To save an axle, the second gear of a toy robot's reduction runs loose on the robot's own 4 mm output shaft, between a coupler's face at 0 and the output gear's face at 7.7 mm, both of which turn at 40 rpm while it turns at 190. It is driven by an 11-tooth nylon pinion of module 0.5 lying at 0 to 2.9 mm, 11.65 mm from the shaft, with a reduction of 36 to 11, and it drives a 23-tooth nylon wheel of module 0.7 lying at 2.9 to 7.5 mm, 12.15 mm from the shaft, with a reduction of 23 to 12. The torque through it reaches 0.08 N m when a clutch further on slips; the train is greased, and 50,000 are needed a year.

The ratios fix a wheel of 36 teeth and a pinion of 12, here moulded as one piece. Both mates are nylon, so acetal gives unlike pairs and runs well on steel.

The wheel is 2.5 mm wide and the pinion 4.8 mm, which leaves 0.2 mm of end play at each face. At 0.08 N m the pinion's teeth carry 80 / 4.2 = 19 N. Twelve teeth would be undercut at standard proportions, so the pinion's profile is shifted out by 0.3 module and the wheel's in by the same amount to suit its own 11-tooth mate. The roots are rounded.

The bore is 4.15 mm. It is straight for 6.5 mm from the pinion's end, where the gear runs, and drafted beyond that. A ring groove 1.3 mm deep cores the wheel's outer face. It evens out the wall, and its floor is a place for the gate below the face that runs against the coupler.

The model, in CadQuery:

```python
"""Idler gear. x runs along the shaft's axis; the coupler's face, the brief's 0, lies at x = -6.1."""

from math import acos, cos, degrees, pi, radians, sin, tan
import cadquery as cq

SEAT_DRAFT = 0.55  # in the bore, past its straight land
FIT = 0.1  # the bore is one and a half times this wider than the shaft
MODULE, FINE_MODULE, SHIFT, DEDENDUM, ROOT_FILLET, BACKLASH = 0.7, 0.5, 0.3, 1.4, 0.3, 0.2
FIRST = (11, 36)
SECOND = (12, 23)
IDLER_X = (-5.9, -3.4, -3.4, 1.4)
IDLER_CORING = (3.8, 7, 1.3)
LAND = 6.5
SHAFT_D = 4
CHAMFER = 0.3


def polar(r, angle):
    return r * cos(radians(angle)), r * sin(radians(angle))


def gear_outline(teeth, shift, x, module=MODULE):
    """Involute teeth of 20 degrees with rounded roots, the first one pointing along y."""
    pitch, alpha = module * teeth / 2, radians(20)
    base, tip, root = pitch * cos(alpha), pitch + module * (1 + shift), pitch - module * (DEDENDUM - shift)
    if shift > 0:
        tip -= 0.05  # keeps a land on the pinions' tips
    thick = module * (pi / 2 + 2 * shift * tan(alpha)) - BACKLASH / 2

    def half_angle(r):
        roll = acos(base / r)
        return degrees(thick / 2 / pitch + tan(alpha) - alpha - tan(roll) + roll)

    heel, gap = root + ROOT_FILLET * module, 360 / teeth
    middle, foot = (base + tip) / 2, half_angle(base)
    outline = cq.Workplane("YZ", origin=(x, 0, 0)).moveTo(*polar(heel, -foot))
    for k in range(teeth):
        a = k * gap
        outline = (
            outline.lineTo(*polar(base, a - foot))
            .threePointArc(polar(middle, a - half_angle(middle)), polar(tip, a - half_angle(tip)))
            .lineTo(*polar(tip, a + half_angle(tip)))
            .threePointArc(polar(middle, a + half_angle(middle)), polar(base, a + foot))
            .lineTo(*polar(heel, a + foot))
            .threePointArc(polar(root, a + gap / 2), polar(heel, a + gap - foot))
        )
    return outline.close()


def turned(points):
    """A half section of (x, radius) points, revolved about the shaft's axis."""
    return cq.Workplane("XY").polyline(points).close().revolve(360, (0, 0, 0), (1, 0, 0))


def bore(diameter, start, end):
    """A straight land from start, and a drafted length down to end, with both mouths chamfered."""
    r, seat = diameter / 2, start - LAND
    slope = tan(radians(SEAT_DRAFT))
    return turned([
        (start, 0),
        (start, r + CHAMFER),
        (start - CHAMFER, r),
        (seat, r),
        (end + CHAMFER, r + (seat - end - CHAMFER) * slope),
        (end, r + (seat - end) * slope + CHAMFER),
        (end, 0),
    ])


def ring_groove(x, inner, outer, depth):
    """It cores a wheel from its face at x."""
    lean = depth * tan(radians(1))
    return turned([(x, inner), (x + depth, inner + lean), (x + depth, outer - lean), (x, outer)])


def make_idler_gear():
    """It runs loose on the 4 mm output shaft."""
    outer, step, start, end = IDLER_X
    wheel = gear_outline(FIRST[1], -SHIFT, outer, FINE_MODULE).extrude(step - outer)
    pinion = gear_outline(SECOND[0], SHIFT, start).extrude(end - start)
    return (
        wheel.union(pinion)
        .cut(bore(SHAFT_D + 1.5 * FIT, end, outer))
        .cut(ring_groove(outer, *IDLER_CORING))
    )


result = make_idler_gear()
```
